- One phase's coil in a 400 V, 50 Hz line reactor: 660 A continuous, 0.021 mH. 1,800 a year.
- Datum: leg axis and coil mid-height.
- The leg is 50 x 80 mm of iron with 6.75 mm of gap in all. Fringing and leakage add about an eighth to the inductance.
- It is wound on support bars whose faces are at x = ±34.5 (at y = 35.8 and -40.2) and at y = 51.7 (x = ±18).
- It starts on a copper bar 32 mm wide, front face at y = -68.1, and ends on another at the front. Both are welded on.
- Yokes at z = -85 and 83.7; neighbouring coils 100 mm away in x. Keep 5.5 mm of clearance, and leave room for end insulation and an outer wrap.
- Heat: at most 97 W a coil, terminals and harmonics included. Class F.

Inductance fixes the turns. mu0 N² A / g gives 0.0186 mH for five, and fringing and leakage bring it to 0.021; four or six would miss by far.

I wind copper foil, 140 mm high, so each turn fills the height and leaves 13.7 mm to the nearer yoke. Two 1 mm foils in hand make 280 mm², or 2.4 A/mm². A turn averages 0.38 m, so the foil loses about 71 W hot, leaving room for bars and eddies.

Two thin foils also bend better than one of 2 mm. At the 2 mm corners beside the start bar they stretch 20 %, not 33 %.

With 0.2 mm of film a turn the build is 11 mm. The coil ends at x = ±45.5, 9 mm from its neighbour.

In plan the first turn lies flat on the support bars, with 11.5 mm corners. From y = -50 its sides slant in to the start bar, which shortens the turn.

The model, in OpenSCAD:

```openscad
// Winding. Foil and film, wound tight on the duct bars.

$fn = 96;

LEG_W = 50;
STACK = 80;
TIE_T = 2.66;
TIE_Y = STACK / 2 + TIE_T;  // outer face of a tie plate
BAR_T = 6;
WEDGE_L = 150;
WEDGE_TIP = 1;
WEDGE_TAPER = 0.02;
WEDGE_RISE = 30;            // one wedge stands on the foot; the other is driven tight with this much travel to spare
WEDGE_BUTT = WEDGE_TIP + WEDGE_L * WEDGE_TAPER;
WEDGE_ROOM = WEDGE_TIP + WEDGE_BUTT - WEDGE_RISE * WEDGE_TAPER;
FORMER_W = LEG_W + 1;
FORMER_R = 2.5;
FORMER_T = 2;
PAD_T = 13;
TURNS = 5;
FOIL_H = 140;
FOIL_T = 1;
FOILS = 2;                  // two foils in hand, 2.4 A/mm2
FILM_T = 0.2;               // class F aramid and polyester laminate between the turns
DUCT_W = 7;                 // air all round the former; it also keeps the foil out of the gaps' stray flux
EYE_NOSE = 17.5;
EYE_NOSE_R = 2;
EYE_SHOULDER = 50;
BUILD = TURNS * (FOILS * FOIL_T + FILM_T);
EYE_X = FORMER_W / 2 + FORMER_T + DUCT_W;
EYE_Y = TIE_Y + FORMER_T + DUCT_W;
EYE_R = FORMER_R + FORMER_T + DUCT_W;
PAD_Y = TIE_Y + WEDGE_ROOM + FORMER_T + PAD_T / 2;
START_Y = PAD_Y + PAD_T / 2 + BAR_T;    // the foil starts on the inner bar and ends on the outer one

function unit(v) = v / norm(v);

// Centre of the arc of radius r that rounds corner p between its neighbours a and b
function arc_centre(a, p, b, r) =
    let (u = unit(a - p), v = unit(b - p))
    p + (u + v) * r / abs(cross(u, v));

// A coil's plan, from the three corners of its right half, each as x, y and radius.
module rounded_outline(back, shoulder, nose) {
    corners = [
        back, shoulder, nose,
        for (c = [nose, shoulder, back]) [-c[0], c[1], c[2]]
    ];
    points = [for (c = corners) [c[0], c[1]]];
    n = len(corners);

    hull()
        for (i = [0 : n - 1])
            translate(arc_centre(points[(i + n - 1) % n], points[i], points[(i + 1) % n], corners[i][2]))
                circle(r = corners[i][2]);
}

// The first turn's way round the duct bars and the inner bar.
module coil_eye(nose_y) {
    rounded_outline([EYE_X, EYE_Y, EYE_R], [EYE_X, -EYE_SHOULDER, EYE_R], [EYE_NOSE, -nose_y, EYE_NOSE_R]);
}

// The last turn's way.
module coil_outside() {
    offset(delta = BUILD) coil_eye(START_Y);
}

module coil_layers() {
    difference() {
        coil_outside();
        coil_eye(START_Y);
    }
}

// One spiral from the inner bar to the outer one, drawn as a closed ring
linear_extrude(height = FOIL_H, center = true)
    coil_layers();
```
